In the open battery holder of a toy, this piece presses on the minus pole of an AA cell and carries 0.7 A from it to a solder lug. Measured from the holder's end wall, the cell's end stands at 4.8 to 6.2 mm, depending on the make of cell; a 3 mm rivet on the cell's axis, with a head 4.5 mm across and 0.5 mm high, clamps the piece on to the lug, and the bay around that axis is 14.5 mm wide. It should press with at least 3 N so that knocks don't break the contact, cells are changed often, and 20,000 pieces are needed a year.

A cone of 0.6 mm spring steel wire does the whole job: it is coiled in one operation and nickel-plated for the contact.

It starts with a flat eye, 3.2 mm inside, that fits round the rivet and under its head. The wire then spirals outward, flat on the wall, to a radius of 4 mm, which gives the cone a broad foot. From there three turns climb and narrow to a flat half-turn of 3 mm radius that meets the cell. This end is 5.4 mm wide inside, so it passes the rivet's head.

The free length is 9.8 mm, so the cells squeeze it by 3.6 to 5 mm. With a mean coil of 7 mm the rate is 79,000 x 0.6⁴ / (8 x 7³ x 3) = 1.2 N/mm, and the force about 4.5 to 6 N. Solid, it is at most five wires high, 3 mm, well short of the 4.8 mm left by the longest cell.

The model, in FreeCAD:

```python
"""Contact spring."""

import math

import FreeCAD as App
import Part
from FreeCAD import Vector

WIRE = 0.6
EYE_R = 1.9
CONTACT_START = 90
CONTACT_COILS = [(EYE_R, 90, 0), (EYE_R, 180, 0), (2.95, 180, 0), (4, 180, 0), (4, 180, 3.6), (3.8, 180, 3.6), (3.6, 180, 3.6),
                 (3.4, 180, 3.2), (3.2, 180, 2.6), (3.1, 180, 1.8), (3, 180, 0)]


def polar(radius, angle, z=0):
    return Vector(radius * math.cos(math.radians(angle)), radius * math.sin(math.radians(angle)), z)


angle = CONTACT_START
points = [polar(EYE_R, angle, WIRE / 2)]
for radius, amount, pitch in CONTACT_COILS:
    centre = points[-1] - polar(radius, angle)
    points += [centre + polar(radius, angle + step, pitch * step / 360) for step in range(15, amount + 1, 15)]
    angle += amount

path = Part.BSplineCurve()
path.interpolate(points)
first, last = path.FirstParameter, path.LastParameter
length = path.length()
cuts = [first] + [path.parameterAtDistance(length * quarter / 4, first) for quarter in (1, 2, 3)] + [last]
quarters = Part.Wire([path.toShape(u0, u1) for u0, u1 in zip(cuts, cuts[1:])])

profile = Part.Wire([Part.makeCircle(WIRE / 2, points[0], path.toShape().tangentAt(first))])
spring = quarters.makePipeShell([profile], True, False)

result = spring
Part.show(result)
```
